This housing closes the rear of a fixed nutrunner spindle and carries its swivelling cable connector. 1,000 a year. Datum: rear face and long axis, z forward, y up.

- Rear cap: 42 mm spigot, 5 mm long, with an O-ring.
- Motor shield at z = 89: 42 mm spigot reaching 19 mm in. A 2 mm radial pin at −x, z = 86, stands 1.5 mm proud.
- Swivel bush: 30 mm, upright at z = 25.5, its collar resting at y = 42. Parts hang down to y = 27.5.
- An M5 × 10 set screw at y = 36.5, parallel to z, enters the bush 2.5 mm; it is turned from the front.
- Signal socket: 10 mm wide, y = 21 to 40, z = 77 to 89, held by M2.5 screws from both sides at z = 82, y = 23.
- Wiring needs a 40 mm clear bore. Three M4 tie screws also run through it, from the cap to the shield, and clamp the housing between them.
- Cable pull 150 N upward, at y = 70 and 49 mm out from the swivel's axis.
- Width at most 51 mm; height at most y = 48.
- Oil mist, knocks.
- The leads inside carry 570 V: bare metal at the seats must carry the protective earth from piece to piece.

The wiring room must rise under the connector and behind the socket, where it is higher than either end opening. A cutter can't reach that, so I cast the housing in A356 by gravity die round a sand core, then mill the ends, swivel seat and screw seats. Powder coat protects the outside; the seats and threads are masked, so that bare metal carries the earth.

The body is a 50 mm tube with a 40 mm room, which leaves 5 mm of wall, or 4 mm at the 42 mm pilots. A 37 mm boss carries the bush. A ridge runs forward from it to y = 45 and encloses the socket. Its front wall is left 12 mm thick, the length of the socket.

Ahead of the bush the roof stays solid. That gives the set screw 7.5 mm of thread, and a 6 mm counterbore opens its hole to the hollow behind the socket's window. The window is open before the socket goes in, so a straight key reaches the screw. A keyway 2.1 mm wide takes the shield's pin.

The part in CadQuery (millimetres):

```python
"""Rear housing, built from its rear face at z = 0.

Stations such as SWIVEL_AT and MOTOR_AT count from the spindle's rear face, 6 mm (HOUSING_AT) behind that.
"""

import math
import cadquery as cq

LEAD = 0.5  # lead-in of bores and spigots
CLEARANCE = {2: 2.2, 2.5: 2.9, 3: 3.4, 4: 4.5, 6: 6.4, 8: 8.4}
KEY_D = 2
KEYWAY_W = 2.1
KEYWAY_DEPTH = 1.8
HOUSING_AT = 6
MOTOR_AT = 95
TUBE_AT = 100
BODY_D = 50
REAR_PILOT_D = 42
REAR_ROOM_D = 40
CAP_SPIGOT_END = 11
SWIVEL_AT, BOSS_D, BOSS_TOP, BOSS_SLOPE, BOSS_SPOT_D = 31.5, 37, 42, 28, 39
BOSS_FOOT, BOSS_LEAN_AT, BOSS_BLEND_R = 10, 0.5, 3
RIDGE_FOOT, RIDGE_SHOULDER, RIDGE_TOP, RIDGE_BLEND_R = (17, 18), (8.5, 44.5), 45, 3
HOUSING_WALL, BOSS_ROOM_D, BOSS_ROOM_TOP, BOSS_BORE, BOSS_BORE_L, ROOF_END, CORE_R = 4.5, 29.6, 31.5, 30, 14, 20, 2
LOCK_D, LOCK_L, LOCK_Y, LOCK_DEPTH, LOCK_SPOT_D = 5, 10, 36.5, 2.5, 6  # the set screw that holds the swivel's bush
LOCK_AT = SWIVEL_AT + BOSS_BORE / 2 - LOCK_DEPTH + LOCK_L
RIDGE_WALL_AT, SOCKET_W, SOCKET_H, SOCKET_TOP, SOCKET_R, HOUSING_SEATS = 83, 10, 25, 40, 3.4, (6, 27)
HOUSING_KEY_AT = MOTOR_AT - 3
SIDE_SCREW_AT, SIDE_SCREW_Y, SIDE_SCREW_SEAT, SIDE_SCREW_HEAD_D = 88, 23, 12.8, 5
TUBE_PILOT_D = 47
TUBE_KEY_IN = 2.5


def polar(radius, degrees):
    return radius * math.cos(math.radians(degrees)), radius * math.sin(math.radians(degrees))


REAR_KEYS = [(180, REAR_PILOT_D, HOUSING_KEY_AT), (90, TUBE_PILOT_D, TUBE_AT + TUBE_KEY_IN)]  # direction, pilot and station


def keyway(direction, pilot, z=0.0):
    """The section of a groove in a bore, for a clocking pin."""
    x, y = polar(pilot / 2 + KEYWAY_DEPTH - KEYWAY_W / 2 - 1.5, direction)
    return cq.Workplane("XY", origin=(x, y, z)).slot2D(3 + KEYWAY_W, KEYWAY_W, direction)


def from_below(z=0.0):
    return cq.Workplane(cq.Plane(origin=(0, 0, z), xDir=(1, 0, 0), normal=(0, 0, -1)))


def from_top(y, z=0.0):
    """A plane at height y that faces up: its x is x, and its y runs toward the rear."""
    return cq.Workplane(cq.Plane(origin=(0, y, z), xDir=(1, 0, 0), normal=(0, 1, 0)))


def below(z):
    """Everything under height z, to trim castings and cores with."""
    return cq.Workplane("XY", origin=(0, 0, z)).rect(4 * BODY_D, 4 * BODY_D).extrude(-2 * BODY_D)


def sloping_boss(d, top):
    """The swivel boss: upright in front, and leaning back as it falls into the tube."""
    z, slope = SWIVEL_AT - HOUSING_AT, math.tan(math.radians(BOSS_SLOPE))
    top_back, foot_back = [z - BOSS_LEAN_AT - (BOSS_TOP - y) * slope for y in (top, BOSS_FOOT)]
    front = (
        from_top(top, z)
        .moveTo(-d / 2, 0)
        .threePointArc((0, -d / 2), (d / 2, 0))
        .close()
        .extrude(BOSS_FOOT - top)
    )
    middle = (
        cq.Workplane("YZ")
        .polyline([(top, z), (BOSS_FOOT, z), (BOSS_FOOT, foot_back), (top, top_back)])
        .close()
        .extrude(d / 2, both=True)
    )
    outline = from_top(top, top_back).moveTo(-d / 2, 0).threePointArc((0, d / 2), (d / 2, 0)).close().val()
    back = cq.Solid.extrudeLinear(outline, [], cq.Vector(0, BOSS_FOOT - top, foot_back - top_back))
    return front.union(middle).union(cq.Workplane(obj=back))


def housing_skin(stock=0.0):
    """The outside of the casting, with stock on its ends."""
    length, swivel = MOTOR_AT - HOUSING_AT, SWIVEL_AT - HOUSING_AT
    (foot_x, foot_y), (top_x, top_y) = RIDGE_FOOT, RIDGE_SHOULDER

    def joins_boss(edge):
        p = edge.positionAt(0.5)
        return edge.geomType() != "CIRCLE" and p.y > BOSS_FOOT and abs(math.hypot(p.x, p.y) - BODY_D / 2) < 0.01

    skin = (
        cq.Workplane("XY", origin=(0, 0, length + stock))
        .circle(BODY_D / 2)
        .extrude(-length - stock - BODY_D / 2)
        .rotate((0, 0, 0), (0, 0, 1), -90)
        .union(sloping_boss(BOSS_D, BOSS_TOP))
    )
    skin = skin.edges().filter(joins_boss).fillet(BOSS_BLEND_R)
    skin = skin.faces(">Z").edges().fillet(BOSS_BLEND_R)

    ridge_l = length - swivel - 1 + stock
    ridge_plane = cq.Workplane("XY", origin=(0, 0, swivel + 1))
    ridge = (
        ridge_plane
        .polyline([(foot_x, foot_y), (top_x, top_y), (0, RIDGE_TOP), (-top_x, top_y), (-foot_x, foot_y)])
        .close()
        .extrude(ridge_l)
        .edges("|Z")
        .filter(lambda e: abs(e.Center().y - top_y) < 0.01)
        .fillet(3)
    )
    core = cq.Workplane("XY", origin=(0, 0, swivel + 1)).circle(BODY_D / 2 - 0.05).extrude(ridge_l)
    ridge = (
        ridge.union(core)
        .edges("|Z")
        .filter(lambda e: abs(e.Center().y - foot_y) < 2)
        .fillet(RIDGE_BLEND_R)
    )
    return skin.union(ridge).cut(below(-stock))


def housing_room(past=0.0):
    """What the sand core leaves hollow."""
    swivel, wall_at = SWIVEL_AT - HOUSING_AT, RIDGE_WALL_AT - HOUSING_AT
    (foot_x, foot_y), (top_x, top_y) = RIDGE_FOOT, RIDGE_SHOULDER
    top = RIDGE_TOP - HOUSING_WALL
    roof = (
        cq.Workplane("YZ")
        .polyline([
            (BOSS_ROOM_TOP, 0),
            (RIDGE_TOP, 0),
            (RIDGE_TOP, swivel + ROOF_END + RIDGE_TOP - BOSS_ROOM_TOP),
            (BOSS_ROOM_TOP, swivel + ROOF_END),
        ])
        .close()
        .extrude(BODY_D, both=True)
    )
    room = (
        cq.Workplane("XY", origin=(0, 0, swivel))
        .polyline([(foot_x - 3.5, foot_y - 4), (top_x - 3.5, top), (3.5 - top_x, top), (3.5 - foot_x, foot_y - 4)])
        .close()
        .extrude(wall_at - swivel)
        .cut(roof)  # under the swivel the roof stays thick
        .edges()
        .filter(lambda e: e.Center().y > foot_y and e.Center().z > swivel + 1)
        .fillet(CORE_R)
    )
    dome = sloping_boss(BOSS_ROOM_D, BOSS_ROOM_TOP).faces(">Y").edges().fillet(CORE_R)
    bore = (
        cq.Workplane("XY", origin=(0, 0, -past))
        .circle(REAR_ROOM_D / 2)
        .extrude(MOTOR_AT - HOUSING_AT + 2 * past)
    )
    return room.union(dome).cut(below(CAP_SPIGOT_END - HOUSING_AT + 3)).union(bore)


length, swivel = MOTOR_AT - HOUSING_AT, SWIVEL_AT - HOUSING_AT
housing = housing_skin().cut(housing_room())
for face, depth in zip((from_below(), cq.Workplane("XY", origin=(0, 0, length))), HOUSING_SEATS):
    housing = housing.copyWorkplane(face).cskHole(REAR_PILOT_D, REAR_PILOT_D + 2 * LEAD, 90, depth=depth)

housing = housing.cut(from_top(BOSS_TOP, swivel).circle(BOSS_SPOT_D / 2).extrude(RIDGE_TOP))
housing = housing.copyWorkplane(from_top(BOSS_TOP, swivel)).cskHole(
    BOSS_BORE, BOSS_BORE + 2 * LEAD, 90, depth=BOSS_BORE_L
)

# reached through the socket's window
housing = housing.copyWorkplane(cq.Workplane("XY", origin=(0, LOCK_Y, RIDGE_WALL_AT - HOUSING_AT))).cboreHole(
    LOCK_D, LOCK_SPOT_D, RIDGE_WALL_AT - LOCK_AT, depth=RIDGE_WALL_AT - SWIVEL_AT
)

housing = housing.cut(keyway(*REAR_KEYS[0][:2], length).extrude(-(MOTOR_AT - HOUSING_KEY_AT + KEY_D)))

socket = (
    cq.Workplane("XY", origin=(0, SOCKET_TOP - SOCKET_H / 2, length))
    .rect(SOCKET_W, SOCKET_H)
    .extrude(RIDGE_WALL_AT - MOTOR_AT - 1)
    .edges("|Z")
    .fillet(SOCKET_R)
)
housing = housing.cut(socket)

for side in (1, -1):
    screw = cq.Plane(
        origin=(side * BODY_D / 2, SIDE_SCREW_Y, SIDE_SCREW_AT - HOUSING_AT), xDir=(0, 1, 0), normal=(side, 0, 0)
    )
    housing = housing.copyWorkplane(cq.Workplane(screw)).cboreHole(
        CLEARANCE[2.5], SIDE_SCREW_HEAD_D, BODY_D / 2 - SIDE_SCREW_SEAT, depth=BODY_D / 2
    )

result = housing
```
